An acetal nest centres a lamp housing by its 90 mm bulb opening. A cap above the nest catches the opening first, as the operator lowers the housing. This part holds the cap up.

- Below: the nest's flat top, 65 mm across, in acetal, which creeps under high pressure.
- Above: the cap, 64 mm across and 22 mm thick, with its underside 78 mm over the nest's top.
- One long M8 screw on the axis passes through cap, post and nest and clamps all three.
- The housing may knock the cap's upper edge sideways with 50 N.
- The housing passes round this part at every loading.
- Six are needed each year.

Only the diameter is really open, and the acetal decides it. I take 38.1 mm aluminium bar. After its 0.8 mm chamfers and the 9 mm screw hole it stands on about 980 mm², so each kilonewton of screw force presses on the acetal with only 1 MPa.

The wide foot also resists tipping. A knock of 50 N at the cap's upper edge, 100 mm up, makes 5 N m; over a radius of 18.25 mm, 274 N of screw force already holds it. The bar is faced to 78 mm and drilled through on the lathe, and the chamfers leave no sharp edge for the housing. The surface is anodised.

CAD program (CadQuery, mm):

```python
"""Nest post."""

import cadquery as cq

CLEARANCE = {4: 4.5, 5: 5.5, 6: 6.6, 8: 9, 10: 11, 12: 13.5}
NEST_POST_D = 38.1
NEST_POST_L = 78


result = (
    cq.Workplane("XY")
    .circle(NEST_POST_D / 2)
    .extrude(NEST_POST_L)
    .faces("<Z or >Z")
    .edges()
    .chamfer(0.8)
    .faces(">Z")
    .workplane()
    .hole(CLEARANCE[8])
)
```
